- Purpose: hold the top of an upright guide rod in a pallet shuttle, so that it isn't a free-standing post.
- Datum: the middle of the seat's inner edge. The seat is the top edge of a 20 mm frame plate, in a recess 94 mm wide (x = ±47, y = 0 to 20). It has two M6 threads, 12 mm deep, at x = ±34, y = 10.
- The rod is ground to 16 mm. It stands at y = −14.5, at x = +42 in two of the four places and x = −42 in the other two, and ends 6 mm above the seat.
- A load bar comes down to 7 mm above the seat. A sliding guide comes up to 1 mm below it.
- Other moving plates stand beyond x = ±60.
- Side force at the rod: up to 0.5 kN.
- 800 are needed a year.

Only 7 mm is free between the seat and the lowered bar, and nothing may hang below the seat. That calls for a flat plate: 6 mm S355, flush with the rod's end and 1 mm under the bar. Its two M6 screws are countersunk for the same reason.

The rod stands on either side, so I give the plate a lug at both x = +42 and x = −42. One symmetric piece then fits all four places, and the spare lug costs only a little laser time and the reaming of a second hole.

Each lug leaves 5 mm of steel around the hole and ends at x = ±55, clear of the moving plates. The force lies in the plane of the plate, where 6 mm is ample for 0.5 kN.

The outline is laser-cut. The rod holes are reamed to 16 mm in a jig, because a cut edge would hold a ground rod loosely.

The part in OpenSCAD (millimetres):

```openscad
// Rod stay. Lies in the frame plate's recess and holds the top of a guide rod, in either lug. The brief's datum is at x = 0, y = 392 (END_Y), z = 0; z is upward from the seat.

$fn = 96;

PLATE_T = 20;
END_Y = 392;
END_OUT = END_Y + PLATE_T;
END_MID = END_Y + PLATE_T / 2;
ROD_D = 16;
BAR_ROD = [42, 377.5];
STAY_T = 6;
STAY_W = 92;
STAY_SCREW_X = 34;
SCREW = 6;
CLEARANCE = 6.6;
BOTH = [-1, 1];
eps = 0.01;


module drill(places, d, depth) {
    for (p = places)
        translate([p.x, p.y, p.z - depth - eps])
            cylinder(d = d, h = depth + 2 * eps);
}


// For an ISO 10642 head.
module countersink(places, size, depth) {
    head = 2.24 * size;
    sink = (head - size) / 2;
    drill(places, CLEARANCE, depth);
    for (p = places)
        translate([p.x, p.y, p.z - sink])
            cylinder(r1 = size / 2, r2 = head / 2 + eps, h = sink + eps);
}


function xy(c) = [c.x, c.y];
function unit(v) = v / norm(v);

// The points of a square corner c, rounded by its third number.
function corner(before, c, after) =
    let (r = c[2], u = unit(xy(before) - xy(c)), v = unit(xy(after) - xy(c)))
    r == 0
        ? [xy(c)]
        : [for (i = [0 : $fn / 4])
            let (a = 360 * i / $fn)
            xy(c) + r * (u * (1 - sin(a)) + v * (1 - cos(a)))];

// A plate's outline through [x, y]; the third number rounds that corner.
module outline(corners) {
    n = len(corners);
    polygon([
        for (i = [0 : n - 1])
            each corner(corners[(i + n - 1) % n], corners[i], corners[(i + 1) % n])
    ]);
}


function symmetric(half) = concat(
    half,
    [for (i = [len(half) - 1 : -1 : 0]) [-half[i].x, half[i].y, half[i][2]]]
);


x = BAR_ROD.x;
y = BAR_ROD.y;
lug = 13;
front = END_Y - 1;
half = [
    [x - lug, END_Y, 3],
    [x - lug, y - lug, 8],
    [x + lug, y - lug, 8],
    [x + lug, front, 3],
    [STAY_W / 2, front, 0],
    [STAY_W / 2, END_OUT, 3]
];

difference() {
    linear_extrude(height = STAY_T) outline(symmetric(half));
    drill([for (s = BOTH) [s * x, y, STAY_T]], ROD_D, STAY_T);
    countersink([for (s = BOTH) [s * STAY_SCREW_X, END_MID, STAY_T]], SCREW, STAY_T);
}
```
